One of two upright supports for the hinge pin of a heavy vessel lid. The pin's axis is the datum, with x towards the vessel and y up.

- The 16 mm pin turns in a plastic bush that needs a 20 mm seat, 10 mm long.
- A lug on the vessel offers a flat side face from x = 16 onwards, between y = -52 and -122.
- A round spacer joins the two supports at x = -10, y = -76, held by an M6 screw at each end.
- The rings of vessel and lid come to x = 43 between y = -44 and -9. The lid's ring swings up round the pin at a radius of 44 mm.
- A lid spring pushes on the spacer with 300 N and back on the pin, a couple of 23 Nm. Half the lid's weight adds 75 N.
- Salty water, daily rinsing.
- 60 a year.

This is a flat part with two accurate features, so it is laser cut from 10 mm stainless 304, then drilled, and the 20 mm bush seat is reamed. The thickness equals the length of the seat. The spring's couple is small: across the 80 mm wide body it bends the plate at about 2 MPa.

The foot overlaps the lug's side by 26 mm over its full 70 mm height and is welded there. The edge towards the vessel stops at x = 42, just short of the rings. Above y = -14 it slants back to x = 18. A square corner at the top would lie 45 mm from the pin, in the path of the lid's ring.

On the far side the plate widens to x = -38 to surround the spacer's hole, which is 6.6 mm for the M6 screw. All corners have an 8 mm radius, since hands and cloths pass here at every cleaning.

The part in OpenSCAD (millimetres):

```openscad
// Hinge cheek.

$fn = 96;

CHEEK_T = 10;
LUG = [20, 70];
LUG_X = 16;
LUG_TOP = -52;  // places on the hinge are measured from its pin
SPACER = [-10, -76];
PIN_BUSH_D = 20;
SPACER_D = 6.6;
CORNER_R = 8;
eps = 0.01;

foot = LUG_TOP - LUG[1];

module outline() {
    offset(r = CORNER_R)
        offset(delta = -CORNER_R)
            polygon([
                [-38, -88], [LUG_X, foot], [42, foot], [42, -14],
                [18, 17], [-30, 17], [-38, 6]
            ]);
}

module hole(d) {
    translate([0, 0, -eps])
        cylinder(d = d, h = CHEEK_T + 2 * eps);
}

module cheek() {
    difference() {
        linear_extrude(height = CHEEK_T)
            outline();
        hole(PIN_BUSH_D);
        translate(SPACER)
            hole(SPACER_D);
    }
}

cheek();
```
